After a robot's gripper has lifted a carton, this part slides under it and carries it. The carton is 390 mm wide in the sliding direction, 600 mm long, and weighs up to 48 kg. Two upright piston rods, 750 mm apart with M10 threads in their lower ends, hold the part and lift with 724 N together. Drawn back, the line through the rods is 97 mm outside the carton's side, and the rod ends are 39 mm above its base; the part must then stay clear of the carton and above that base. To carry, the rods go down 50 mm, move 225 mm in and rise again. Card dust and splashes are usual. 1,500 a year.

The carrying stroke leaves the rods 67 mm short of the carton's middle, and the rest position allows less than 97 mm ahead of them. So the tines reach 84 mm: 17 mm past the middle, and 13 mm clear when drawn back. Shorter ones behind support the carton's near half.

The comb is one laser-cut plate of 304, 10 mm thick and passivated, since plain steel would rust and mark the card. Plate and M10 heads hang 20 mm below the rods, inside the 39 mm.

A spine 52 mm wide spans the rods. The full 724 N bends it with 81 N m, or 94 MPa, and it sags almost 6 mm; a 48 kg carton causes about 3.7 mm. Nine tines, 16 mm wide and 70 mm apart, spare 3.4 kg against a plate without gaps between them.

CAD program (build123d, mm):

```python
"""Fork comb."""

from typing import NamedTuple
from build123d import *

CLEAR = {3: 3.4, 4: 4.5, 5: 5.5, 6: 6.6, 8: 9, 10: 11, 12: 13.5, 16: 17.5, 20: 22, 24: 26}


class Ram(NamedTuple):
    """An air cylinder."""
    bore: float
    rod: float
    stroke: float
    length: float
    collars: tuple = ()  # ISO 15552: diameter B, and their heights on the front and rear caps


POST = (70, 20, 352)
POST_Y = 345
COMB = 10
TINES = 9
LIFT_RAM = Ram(32, 16, 50, 205)
LIFT_BODY = (46, 40, LIFT_RAM.length)
SIDES = (-1, 1)


def outline(points, radius=0, z=0):
    face = Face(Wire.make_polygon([(x, y, z) for x, y in points]))
    face = face if face.normal_at().Z > 0 else Face(Wire.make_polygon([(x, y, z) for x, y in points[::-1]]))
    return face.fillet_2d(radius, face.vertices()) if radius else face


class Pad(NamedTuple):
    """A machined face of a casting, within diameter d round its place; spigot: (diameter, height) left standing on it."""
    name: str
    place: Location
    d: float
    hole: float = 0
    spigot: tuple = ()


def machine(*features):
    """Cuts seats and holes out of the piece that is being built."""
    for feature in features:
        if not isinstance(feature, Pad):
            with Locations(*feature.places):
                add(Solid.revolve(feature.sketch().rotate(Axis.Z, 100), 360, Axis.Z), mode=Mode.SUBTRACT)


class Plate(NamedTuple):
    """Cut from sheet, on z = 0: its outline, what is cut out of it, and what is drilled afterwards."""
    thick: float
    shape: Face
    cutouts: list = ()
    holes: list = ()


def rounds(d, points):
    return [Face(Wire.make_circle(d / 2, Plane((x, y, 0)))) for x, y in points]


LIFT_Y = POST_Y + POST[1] / 2 + LIFT_BODY[1] / 2


def comb_plan():
    spine, rear, tip, half = 26, -68, 84, 8
    edge = lambda x0, x1: [p for k in range(TINES) for y in [70 * (k - TINES // 2)] for p in ((x0, y - half), (x1, y - half), (x1, y + half), (x0, y + half))]
    end = LIFT_Y + 20
    return outline([(spine, -end), *edge(spine, tip), (spine, end), (-spine, end), *edge(-spine, rear)[::-1], (-spine, -end)], 4)


COMB_SCREWS = [(0, side * LIFT_Y) for side in SIDES]
COMB_SHEET = Plate(COMB, comb_plan(), rounds(CLEAR[10], COMB_SCREWS))
sheet = COMB_SHEET

with BuildPart() as piece:
    extrude(sheet.shape, sheet.thick)
    for cutout in sheet.cutouts:
        extrude(cutout, sheet.thick, dir=(0, 0, 1), mode=Mode.SUBTRACT)
    machine(*sheet.holes)

result = piece.part
```
